Beside a polishing robot stands a small table with spare tools and a dresser, against which the robot presses its tool. We need the legs: four per table, 48 a year.

From the floor up, each leg stands on a 6.35 mm foot plate and carries a steel top plate whose underside is at 775 mm. Leg centres are 180 mm apart one way and 440 mm the other. Rails 38.1 mm square butt against two faces of each leg, level with its top. Diagonal braces land on two of the legs. Everything is welded, and the feet are anchored.

The top weighs up to 20 kg with its load. The robot pushes sideways with up to 80 N, and the dresser should hardly move. The air is damp and dusty.

Stiffness decides here, since 20 kg on four legs is nothing. I match the rails with 38.1 mm square tube and a 2 mm wall, so the welded faces lie flush.

Even without the braces, each leg takes 20 N of the push. Held at both ends, it gives 20 x 769³ / (12 x 210,000 x 60,600) = 0.06 mm.

The leg is sawn square to 768.65 mm, from the foot plate's top at 6.35 to 775. Mild steel welds easily, and powder coating keeps the damp off.

Foot and top plate close both ends of the tube. A 4 mm hole, 60 mm above the floor, lets hot air out while the last seam is welded; otherwise it would blow through the weld. The powder doesn't reach the inside of the tube, so the hole is stopped with sealant after coating, to keep the damp out there too.

The part in CadQuery (millimetres):

```python
"""Stand leg."""

import cadquery as cq

PLATE = 6.35
STAND_LEG = 38.1
WALL = 2
CORNER = 1.5 * WALL  # the corner's radius is 1.5 walls
STAND_HIGH = 775


def bar(size, r):
    """A length of square bar along Z, with round corners."""
    return (
        cq.Workplane("XY", origin=(0, 0, PLATE))
        .rect(size, size)
        .extrude(STAND_HIGH - PLATE)
        .edges("|Z")
        .fillet(r)
    )


leg = bar(STAND_LEG, CORNER).cut(bar(STAND_LEG - 2 * WALL, CORNER - WALL))

vent = cq.Workplane("XZ", origin=(0, STAND_LEG / 2, 60)).circle(4 / 2).extrude(WALL)  # vent

result = leg.cut(vent)
```
